- Four posts hold a motor behind a spindle, with cam, speed sensor and coupling in the space between.
- They stand on a 156 mm circle round the spindle's axis, between two aluminium plates whose facing sides are 86 mm apart.
- Front plate: 12 mm thick, with M10 threads right through.
- Motor plate: 10 mm thick, with 9 mm holes for M8 screws from behind, and round each a seat 12 mm across and 3 mm deep. The posts must centre this plate for the coupling.
- Room: 28 mm across at each post; a guard lies outside.
- Load: a cradle carries the 9.5 kg motor later, but not during assembly. That makes 23 N a post, and the peak torque of 4 N m adds 13 N, both sideways.
- Beside a wet process, no rust.
- 800 a year.

Each post has to set a distance, centre a plate and be tightened in a narrow space. Hexagon bar of 304 suits that: the lathe works only the ends, and the flats are there for a spanner.

- **Body:** 17 mm across flats and 86 mm long between its shoulders. Over the corners it measures 19.6 mm, within the 28 mm of room.
- **Front end:** an M10 stud 11.5 mm long, just short of the plate's 12 mm. A relief 2.5 mm wide lets the shoulder pull up flat.
- **Rear end:** a pilot of 11.92 mm, 2.5 mm long, enters the 12 mm seat with 0.08 mm of play and centres the motor plate. It ends short of the seat's floor, so the plate rests on the shoulder. The M8 hole runs 16 mm beyond that shoulder.
- **Strength:** the relief, 7.6 mm across, is the weakest place. With both plates holding the post square, 36 N × 43 mm / 43 mm³ = 36 N/mm² in bending, which 304 bears easily.

The model, in CadQuery:

```python
"""Motor post."""

import math

import cadquery as cq

PITCH = {3: 0.5, 4: 0.7, 5: 0.8, 6: 1, 8: 1.25, 10: 1.5}
POST_TAP_L = 16
POST_AF = 17
POST_L = 86
STUD_L = 11.5
POST_PILOT = 12
POST_PILOT_L = 2.5
POST_PLAY = 0.08


def thread_relief(m, shoulder, width):
    return (
        cq.Workplane("XY", origin=(0, 0, shoulder))
        .circle(m / 2)
        .circle(m / 2 - 0.8 * PITCH[m])
        .extrude(width)
    )


pilot, tip = POST_PILOT - POST_PLAY, -POST_L - POST_PILOT_L

post = (
    cq.Workplane("XY", origin=(0, 0, -POST_L))
    .polygon(6, POST_AF / math.cos(math.pi / 6))
    .extrude(POST_L)
)
stud = (
    cq.Workplane("XY")
    .circle(10 / 2)
    .extrude(STUD_L)
    .faces(">Z")
    .edges()
    .chamfer(1)
    .cut(thread_relief(10, 0, 2.5))
)
spigot = (
    cq.Workplane("XY", origin=(0, 0, tip))
    .circle(pilot / 2)
    .extrude(POST_PILOT_L)
    .faces("<Z")
    .edges()
    .chamfer(0.5)
)
tap = cq.Workplane("XY", origin=(0, 0, tip)).circle(8 / 2).extrude(POST_TAP_L + POST_PILOT_L)

result = post.union(stud).union(spigot).cut(tap)
```
